- Leads a cable of up to Ø4.5 through the middle of a robot's wrist joint, and carries the output's angle back to an encoder behind the motor.
- Datum: the end at the output flange, z = 0.
- Output flange: bore Ø15, 4.5 deep with a 0.5 chamfer at each end, opening into a wider well. The tube turns with it, at 30 rpm.
- Wave generator: turns with the motor shaft, bore Ø16 from z = 7 to 12. Its screw heads sweep the well from Ø17.7 outward, at z = 5 to 7.
- Motor shaft: turns round the tube at 3,030 rpm from z = 12 to 75.2, bore Ø16. Its seal lip, for Ø15, touches the tube at z = 12 to 14.4.
- Bearing: inner ring Ø15, z = 76.8 to 80.8.
- Encoder hub: bore Ø15, from there to z = 86, held by a set screw.
- The cable's plug, 12 mm across its corners, must pass, and a rubber grommet must fit into the mouth at z = 0.
- It carries only the friction of bearing and seal. 1,800 a year.

The plug wants a wide bore, and the bearing and seal want Ø15 outside. A bore of Ø13 passes the plug and leaves 1 mm of wall, enough for a tube that carries only friction.

The seal decides the material. The lip rubs at π × 0.015 × 50 = 2.4 m/s, so I take 304 stainless, ground to Ra 0.4. By itself it is too soft there: a lip wants at least 30 HRC, better 45, and annealed 304 stays below 20. So it gets hard chrome, over 60 HRC, from z = 10 to 17. The tube is turned to Ø14.94 there, which leaves the chrome 0.02 mm thick when ground to Ø14.98. Drawn tube is the natural blank; it is turned, chromed and then ground.

One outside diameter, Ø14.98, serves seal, bearing and encoder, and clears the spinning shaft by 0.5 mm. The bearing is bonded on, so that no press force runs through the thin tube.

The foot is Ø15.05 and pressed into the flange. A collar of Ø16.8, 1 mm thick, stops it on the well's floor, with the encoder end at z = 86. The bore's chamfer opens to Ø16, so a collar of Ø15.9 would sink 0.16 mm into it, and the end would come out at z = 85.8. The collar's lower edge is broken by only 0.1, which leaves a ring 0.3 mm wide to stand on the floor, and the collar clears the wave generator's screw heads by 0.45 mm.

CAD program (CadQuery, mm):

```python
"""Small cable tube. Its end at the output flange, the brief's z = 0, lies at z = -42 here."""

import cadquery as cq

WRIST_OFFSET = 102.5  # from each wrist axis to the next
TUBE_GLUE_GAP = 0.02  # of a cable tube in its bearing
PRESS = 0.05
PLATE_THICKNESS = 4.76
ENCODER_HUB = 5.2

# Spigot of every port, and the output flange that fits over it
spigot_end = 60.5
flange_face = spigot_end - WRIST_OFFSET

spline_face = -36
well_floor = spline_face - 1.5  # the small cam is too slim to be counterbored, so its screw heads run in a well in the flange

# End plate, brake, encoders and board, one above the other
plate_top = 17
pillar = 17
spider = plate_top + pillar
spider_top = spider + PLATE_THICKNESS
tube_bore, tube_foot_d, tube_collar_d = 13, 15, 16.8  # the trunk cable's plug passes through
tube_bearing_bore = 15  # 6702: pressed into the encoder plate, and bonded on the tube
tube_d = tube_bearing_bore - TUBE_GLUE_GAP
tube_end = spider_top + ENCODER_HUB

edge = 0.3  # lead-in chamfer
foot_r = (tube_foot_d + PRESS) / 2
collar_r, collar_top = tube_collar_d / 2, well_floor + 1
tube_r, bore_r = tube_d / 2, tube_bore / 2

outside = [
    (foot_r - edge, flange_face),
    (foot_r, flange_face + edge),
    (foot_r, well_floor),
    (collar_r - 0.1, well_floor),  # the collar's lower edge is broken so little that it stands on the well's floor, outside the bore's chamfer
    (collar_r, well_floor + 0.1),
    (collar_r, collar_top - edge),
    (collar_r - edge, collar_top),
    (tube_r, collar_top),
    (tube_r, tube_end - edge),
    (tube_r - edge, tube_end),
]
inside = [
    (bore_r + edge, flange_face),
    (bore_r, flange_face + edge),
    (bore_r, tube_end - edge),
    (bore_r + edge, tube_end),
]

# Drawn as finished: the hard chrome under the seal's lip, from z = -32 to -25, lies within the ground diameter
result = (
    cq.Workplane("XZ")
    .polyline(outside + inside[::-1])
    .close()
    .revolve(360, (0, 0, 0), (0, 1, 0))
)
```
